The carriage of a powered model has two upright steel cross bars, joined by lengthwise members. This is the left one; 20 a year.
1. It spans the 269 mm between the bars' facing sides, with its top level with theirs.
2. It carries these pieces on its centre line, measured from the front bar: a knob at 8 mm (M3), a motor bracket at 39 and 50 mm (M4) and a tank at 117 and 127 mm (M4), all from above; a cable clip at 149 mm (M3), from below.
3. At top level a drive chain passes 12 mm to the left of the centre line. A beam lies 23 mm below the top.
4. It keeps the bars upright against a bending moment of 2.1 N m at each end.
5. Indoors. The motor and tank are removed for service, so their threads must last.

Threads set the thickness here, not strength. An M4 screw that is undone for service wants about two diameters of steel, so I take 8 mm. A 20 x 8 mm flat bar is a stock size, and its edge stays 2 mm short of the chain.

At an M4 hole, the weakest section, 2.1 N m gives 2,100 / ((20 - 4) x 8² / 6) = 12 MPa. A thinner bar would carry that, but would need loose nuts underneath.

Mild steel welds to the bars. The piece is sawn to 269 mm with square ends that butt against them. The holes are tapped only after welding, so that spatter and heat don't spoil the threads and the positions are true in the finished frame. The M3 hole for the clip is blind from below; all the others go through.

The model, in FreeCAD:

```python
"""Left long member. x runs to the rear from the middle of its length, so the front bar's face is at x = -134.5; z runs up from its underside."""

import math
import FreeCAD as App
import Part
from FreeCAD import Vector

PITCH = {2: 0.4, 3: 0.5, 4: 0.7, 5: 0.8, 6: 1, 8: 1.25, 10: 1.5, 15: 1}  # ISO coarse threads, but 15 x 1 is a fine one
SHEET_T = 2
BEAM_Y = 137.5
MEMBER_CLIP_Y = -2
BAR_T = 6
BAR_BACK = -13.5  # from the middle of its cross beam
MEMBER_W = 20
MEMBER_T = 8
MEMBER_L, MEMBER_Y = 2 * BEAM_Y - BAR_T, BAR_BACK - BAR_T / 2
KNOB_Y = -143
TRAVERSE_MOTOR_Y = -71
BRACKET_SCREWS = (32, 43)
TANK_SCREWS = (-34, -24)


def blind_tapped(x, y, d, depth):
    """A tapped hole up from the underside, which ends in the drill's point."""
    core = d - PITCH[d]
    drilled = depth + 3 * PITCH[d]  # depth of the drill's full diameter
    thread = Part.makeCylinder(d / 2, depth, Vector(x, y, 0))
    drill = Part.makeCylinder(core / 2, drilled, Vector(x, y, 0))
    point = Part.makeCone(core / 2, 0, core / 2 / math.tan(math.radians(59)), Vector(x, y, drilled))
    return [thread, drill, point]


def through(points, d, t):
    """Holes through a plate of thickness t."""
    return [Part.makeCylinder(d / 2, t, Vector(x, y, 0)) for x, y in points]


BRACKET_Y = TRAVERSE_MOTOR_Y + SHEET_T
CLIP_HOLES = blind_tapped(MEMBER_CLIP_Y - MEMBER_Y, 0, 3, 4.8)
MEMBER_HOLES = CLIP_HOLES + through([(KNOB_Y - MEMBER_Y, 0)], 3, MEMBER_T) + through(
    [(y - MEMBER_Y, 0) for y in (*[BRACKET_Y - s for s in BRACKET_SCREWS], *TANK_SCREWS)], 4, MEMBER_T)

member = Part.makeBox(MEMBER_L, MEMBER_W, MEMBER_T, Vector(-MEMBER_L / 2, -MEMBER_W / 2, 0))
for hole in MEMBER_HOLES:
    member = member.cut(hole)

result = member.removeSplitter()
Part.show(result)
```
